We need the main panel of a 250 g two-wheeled balancing robot, ten a year, for indoor use with frequent falls. Measure x from the middle and z from the floor.

The motors lie on the axle at z 35, with their top flats at z 41. Each hangs in two upright plates, 2.7 mm thick, square to the panel at x ±47.5 and ±54.5. These lap into the panel, and the two slots meet at z 52. Together they pass 1.2 N per wheel.

A box sits behind, with M2 screws at x ±45, z 118 and 178, heads flush in front. The controller, 53 mm wide, stands in front of the box and is fixed to it through the panel. A sensor carrier clamps both faces with M2 screws at x ±25, z 57 and 67. Its 10 mm stalk hangs in the middle, with 12 mm for leads on each side. A radio, 44 x 16 mm, is taped behind at x 15, z 203. Wheel hubs start at x ±68. Stay under z 250.

This is a flat panel with many openings and a volume of ten, so I laser cut it from 2.7 mm plywood and countersink the four box holes afterwards.

It is 120 mm wide and reaches z 214, which backs the whole radio. An 80 x 122 mm window lets the controller's fixings through and leaves 20 mm rails, with the box screws 5 mm from the window's edge. The lower bar, z 52 to 72, is cut away over 38 mm, which gives 14 mm for leads on each side of the stalk. The sensor carrier bridges that cut.

The legs end at z 42.5, 1.5 mm above the motors. Their slots are 9.5 mm deep and 3.1 mm wide, and bumps on the walls narrow them to 2.6 mm. The bumps grip a 2.7 mm plate and hold it square at two heights, while the rest of the slot stays clear. The wood outside the outer slot is just under 4 mm wide, which is thin.

CAD program (FreeCAD, mm):

```python
"""Frame, drawn flat: y is the height above the floor, and the front face is up."""

import FreeCAD as App
import Part
from FreeCAD import Vector

PLY = 2.7  # bamboo plywood
SCREW_HOLE = 2.4
SINK_D = 4.6  # its countersink, which leaves the head 0.1 under the face
FRAME_W, FRAME_TOP, FRAME_R = 120, 214, 23
WINDOW_W, WINDOW_Z, WINDOW_TOP, WINDOW_R = 80, 72, 194, 6
BAR_Z = 52  # underside of the lower bar
BAR_GAP = 38  # wire way between the sensor plates
LEG_Z, LEG_X, KNEE_X, LEG_BLEND = 42.5, 40, 29, 6
RING_X = (47.5, 54.5)
LAP_Z = 52  # where the slots of leg and ring meet
LAP_PLAY, LAP_MOUTH = 0.4, 0.4  # a slot's play and its lead-in
BUMP_R, BUMP_GRIP = 1.5, 0.05  # grip bumps in the slots, set by a trial cut in each sheet
LAP_BUMPS = (2, 7.5)  # from a slot's root: two on each wall hold the ring square
BOX_Z = 148
BOX_SCREWS = [(x, z) for x in (-45, 45) for z in (-30, 30)]
TEE_SCREWS = [(x, z) for x in (-25, 25) for z in (57, 67)]


def corners(plate, places):
    """The plate's upright edges at these places."""
    middles = [Vector(x, y, PLY / 2) for x, y in places]
    return [e for e in plate.Edges if any(e.CenterOfMass.distanceToPoint(m) < 0.01 for m in middles)]


def both_sides(places):
    return [(side * x, y) for side in (-1, 1) for x, y in places]


def plate(points):
    """A polygon, cut from the sheet."""
    outline = [Vector(x, y, 0) for x, y in points]
    return Part.Face(Part.makePolygon(outline + outline[:1])).extrude(Vector(0, 0, PLY))


def lap_slot(length):
    """Half of a cross lap, from its root at y = 0 to its mouth, with grip bumps on each wall."""
    half = (PLY + LAP_PLAY) / 2
    wall = [(half, 0), (half, length - LAP_MOUTH), (half + LAP_MOUTH, length)]
    slot = plate(wall + [(-x, y) for x, y in wall[::-1]])
    bumps = both_sides([(PLY / 2 - BUMP_GRIP + BUMP_R, y) for y in LAP_BUMPS])
    return slot.cut([Part.makeCylinder(BUMP_R, PLY, Vector(x, y, 0)) for x, y in bumps])


frame = plate([(-FRAME_W / 2, LEG_Z), (-LEG_X, LEG_Z), (-KNEE_X, BAR_Z), (KNEE_X, BAR_Z), (LEG_X, LEG_Z), (FRAME_W / 2, LEG_Z),
               (FRAME_W / 2, FRAME_TOP), (-FRAME_W / 2, FRAME_TOP)])
frame = frame.makeFillet(FRAME_R, corners(frame, both_sides([(FRAME_W / 2, FRAME_TOP)])))
frame = frame.makeFillet(LEG_BLEND, corners(frame, both_sides([(LEG_X, LEG_Z), (KNEE_X, BAR_Z)])))

window = Part.makeBox(WINDOW_W, WINDOW_TOP - WINDOW_Z, PLY, Vector(-WINDOW_W / 2, WINDOW_Z, 0))
window = window.makeFillet(WINDOW_R, corners(window, both_sides([(WINDOW_W / 2, WINDOW_Z), (WINDOW_W / 2, WINDOW_TOP)])))
frame = frame.cut(window)
frame = frame.cut(Part.makeBox(BAR_GAP, WINDOW_Z, PLY, Vector(-BAR_GAP / 2, WINDOW_Z / 2, 0)))
frame = frame.makeFillet(1, corners(frame, both_sides([(BAR_GAP / 2, BAR_Z), (BAR_GAP / 2, WINDOW_Z), (FRAME_W / 2, LEG_Z)])))

slot = lap_slot(LAP_Z - LEG_Z).rotated(Vector(0, 0, 0), Vector(0, 0, 1), 180)
frame = frame.cut([slot.translated(Vector(x, LAP_Z, 0)) for x, _ in both_sides([(x, 0) for x in RING_X])])

for x, z in TEE_SCREWS:
    frame = frame.cut(Part.makeCylinder(SCREW_HOLE / 2, PLY, Vector(x, z, 0)))
sink = (SINK_D - SCREW_HOLE) / 2  # depth of a 90 degree countersink
for x, z in BOX_SCREWS:
    frame = frame.cut(Part.makeCylinder(SCREW_HOLE / 2, PLY, Vector(x, BOX_Z + z, 0)))
    frame = frame.cut(Part.makeCone(SCREW_HOLE / 2, SINK_D / 2, sink, Vector(x, BOX_Z + z, PLY - sink)))

result = frame
Part.show(result)
```
